A small shelf is clamped to a chromed pole of 20.64 mm. The front half of the clamp exists; design the rear half.

Use the pole's axis and the clamp's mid-height as datum. The front half is 50 mm wide and 19 mm high, and its rear face lies 0.5 mm in front of the axis. Two M4 screws come through it from the front, 18.5 mm to either side and 3 mm above mid-height. They end 7.6 mm behind the axis, and your part must give them their thread. Each is tightened to 300 N, with a spring washer under its head.

The worst load is 30 N down on the shelf, 73.5 mm in front of the axis. Loosened, the clamp must slide and turn without scratching the chrome. It sits in view under a dome, indoors. Four a year.

The shape is simple, the number small and the pole chromed, so I print it in PETG. It is printed with the pole's seat upright, so that the clamping load runs along the layers and doesn't pull them apart.

The seat is 20.7 mm across, and the part begins 0.5 mm behind the axis. That leaves a 1 mm gap to the front half, so the screws squeeze the pole before the halves meet. The back is rounded to a radius of 16 mm, which leaves 5.65 mm behind the pole, where the strap bends most. The flanges are 6 mm thick.

PETG won't hold a thread at 300 N for long. Two 5.6 mm holes take flanged brass inserts, set from the rear, so the screws pull the flanges on to the plastic.

Under 30 N the clamp tips about its lower edge, 12.5 mm below the screws. This needs 30 × 73.5 / 12.5 = 176 N of the 600 N available.

The part in build123d (millimetres):

```python
"""Shelf strap."""

from build123d import *

CLAMP_W, CLAMP_GAP, SCREW_PITCH, POLE_SEAT = 50, 1, 37, 20.7
STRAP_FLANGE = 6.5
PRINT_EDGE = 0.8
BLOCK_H = 19
BLOCK_SCREW_Z = 3
SHELF_STRAP_R = 16
CLAMP_INSERT_D = 5.6
BLOCK_SCREWS = [(x, BLOCK_SCREW_Z) for x in (-SCREW_PITCH / 2, SCREW_PITCH / 2)]

with BuildPart() as part:
    with BuildSketch() as plan:
        Rectangle(CLAMP_W, 2 * STRAP_FLANGE)
        chamfer(plan.vertices(), PRINT_EDGE)
        Circle(SHELF_STRAP_R)
        Circle(POLE_SEAT / 2, mode=Mode.SUBTRACT)
        split(bisect_by=Plane.XZ.offset(-CLAMP_GAP / 2), keep=Keep.BOTTOM)
    extrude(amount=BLOCK_H / 2, both=True)
    with BuildSketch(Plane.XZ):
        with Locations(*BLOCK_SCREWS):
            Circle(CLAMP_INSERT_D / 2)
    extrude(amount=-STRAP_FLANGE, mode=Mode.SUBTRACT)

result = part.part
```
